We need the sheet for the stator of an outer-rotor motor. Forty-nine of them make a stack 9.8 mm high, so the year takes 73,500.

The stack slides over an aluminium hub 57.9 mm in diameter, which has a flat 28.4 mm from the axis to stop it turning. Around it runs a rotor with 42 magnets whose inner faces lie on 81.8 mm; keep an air gap of 0.4 mm.

The winding has 36 coils, one on each tooth, of 11 turns of 0.63 mm wire over 0.2 mm of insulation. Allow 1.35 mm on each side of a tooth for wire and insulation, and let the wire in from outside. The field alternates at 1.2 kHz at rated speed. Peak torque is 2.44 N m.

At 1.2 kHz eddy currents set the thickness, so the sheet is NO20, the 0.2 mm kin of M270-35A. With 73,500 a year, a progressive die is the natural process: pilot first, then slots, then bore and outline together, which keeps the two circles concentric.

The outside is 81 mm, which gives the 0.4 mm gap. The bore is 58 mm, with a flat at 28.5 mm to match the hub's.

Each tooth is 2.3 mm wide with parallel sides, so a coil fits equally well along its length. At the slot's root neighbouring coils still clear each other by almost 0.4 mm. Half of a tooth's flux turns each way into the inner band, which would need 1.15 mm to match the tooth; it has 1.4 mm. The shoes are 5.2 mm wide to gather flux from the magnets, and leave openings of at least 1.7 mm for the wire. Slot corners are rounded to 0.3 mm.

CAD program (CadQuery, mm):

```python
"""Stator lamination."""

import math
import cadquery as cq

SLOTS, STATOR_D, STATOR_BORE, STATOR_FLAT = 36, 81, 58, 28.5
LAMINATION_T = 0.2
TOOTH_W, TOOTH_ROOT, TOOTH_NECK, SHOE_W, SHOE_UNDER, SLOT_CORNER = 2.3, 30.4, 39.4, 5.2, 39.7, 0.3


def polar(r, angle):
    return r * math.cos(math.radians(angle)), r * math.sin(math.radians(angle))


def turned_by(point, angle):
    return polar(math.hypot(*point), math.degrees(math.atan2(point[1], point[0])) + angle)


def slot_corners():
    """The slot between the tooth on +x and the next one: (x, y)."""
    side = [(TOOTH_ROOT, TOOTH_W / 2), (TOOTH_NECK, TOOTH_W / 2), (SHOE_UNDER, SHOE_W / 2), (STATOR_D / 2 + 0.8, SHOE_W / 2)]
    return side + [turned_by((x, -y), 360 / SLOTS) for x, y in reversed(side)]


slot = (
    cq.Workplane("XY")
    .polyline(slot_corners())
    .close()
    .extrude(LAMINATION_T)
    .edges("|Z")
    .filter(lambda e: math.hypot(e.Center().x, e.Center().y) < TOOTH_NECK + 0.1)
    .fillet(SLOT_CORNER)
)

flat_half = math.sqrt((STATOR_BORE / 2) ** 2 - STATOR_FLAT**2)

lamination = (
    cq.Workplane("XY")
    .circle(STATOR_D / 2)
    .moveTo(-STATOR_FLAT, -flat_half)
    .threePointArc((STATOR_BORE / 2, 0), (-STATOR_FLAT, flat_half))
    .close()
    .extrude(LAMINATION_T)
    .polarArray(0, 0, 360, SLOTS)
    .eachpoint(lambda loc: slot.val().moved(loc), combine="cut")
)

result = lamination
```
